This is the bottom of a robot's welded box arm, between two side plates 248 mm apart. It runs from the elbow's seat plate, which ends 135 mm from the elbow axis, to the root flange at 743 mm. Two stop blocks hang from it, centred 351 mm from that axis and 95 mm to either side. Behind each stands a 15 mm gusset, welded to the block and along 95 mm of this plate. The forearm can strike either one with 161 J, through a 60 mm tall polyurethane buffer centred 82 mm below the floor. The arm's bending is 6 kN m at the root, where the box is 365 mm deep. An M12 × 1 proximity switch looks down 155 mm from the elbow axis. 60 a year.

Bending of the arm hardly troubles this plate: 6 kN m over 365 mm is 16 kN, or 5.5 MPa in a section of 248 × 12 mm. The blow on the stops decides the thickness. If the buffer gives by half its height, 161 J makes about 11 kN, and the 82 mm lever turns that into 0.9 kN m on a small patch of plate.

I therefore use 12 mm S355. Against 6 mm, local bending stress falls to a quarter, and the higher yield strength helps where the blocks are welded on.

The outline is a plain rectangle, 608 × 248 mm, which fills the space between the sides, seat and root. Laser cutting gives edges good enough to weld. The only hole is a through thread for the switch, 20 mm from the front end; in 12 mm it has twelve turns.

CAD program (build123d, mm):

```python
"""Arm floor. x = 0 is its front end, 135 mm from the elbow axis, and x runs toward the root; z = 0 is its underside."""

from build123d import *

UPPER_REACH = 1060  # slew axis to elbow axis
COLUMN_SIDE = 400
STRIP_T = 15
BLOCK_H = 55
CARRIAGE_T = 25
BLOCK_SEAT = 1
RAIL_X = -COLUMN_SIDE / 2 - STRIP_T
CARRIAGE_X = RAIL_X - BLOCK_H + BLOCK_SEAT  # its back
SWITCH_D = 12
ROOT_T = 23
ARM_L = UPPER_REACH + CARRIAGE_X - CARRIAGE_T - ROOT_T
ARM_W = 260
ARM_T = 6
ARM_INSIDE = ARM_W - 2 * ARM_T
ARM_FLOOR_T = 12  # it takes the blow on the elbow's stops
TIP_L = 135
ZERO_SWITCH_X = 155
UP = (0, 0, 1)


def facing(point, way):
    """A place whose z axis points that way."""
    return Plane(point, z_dir=way).location


def on(points, z, way=UP):
    return [facing((x, y, z), way) for x, y in points]


def drilled(places, d, depth=None):
    with Locations(*places):
        Hole(d / 2, depth)


def strip_blank(length):
    with BuildSketch() as blank:
        Rectangle(length, ARM_INSIDE, align=(Align.MIN, Align.CENTER))
    return blank.sketch


with BuildPart() as floor:
    extrude(strip_blank(ARM_L - TIP_L), ARM_FLOOR_T)
    drilled(on([(ZERO_SWITCH_X - TIP_L, 0)], ARM_FLOOR_T), SWITCH_D)

result = floor.part
```
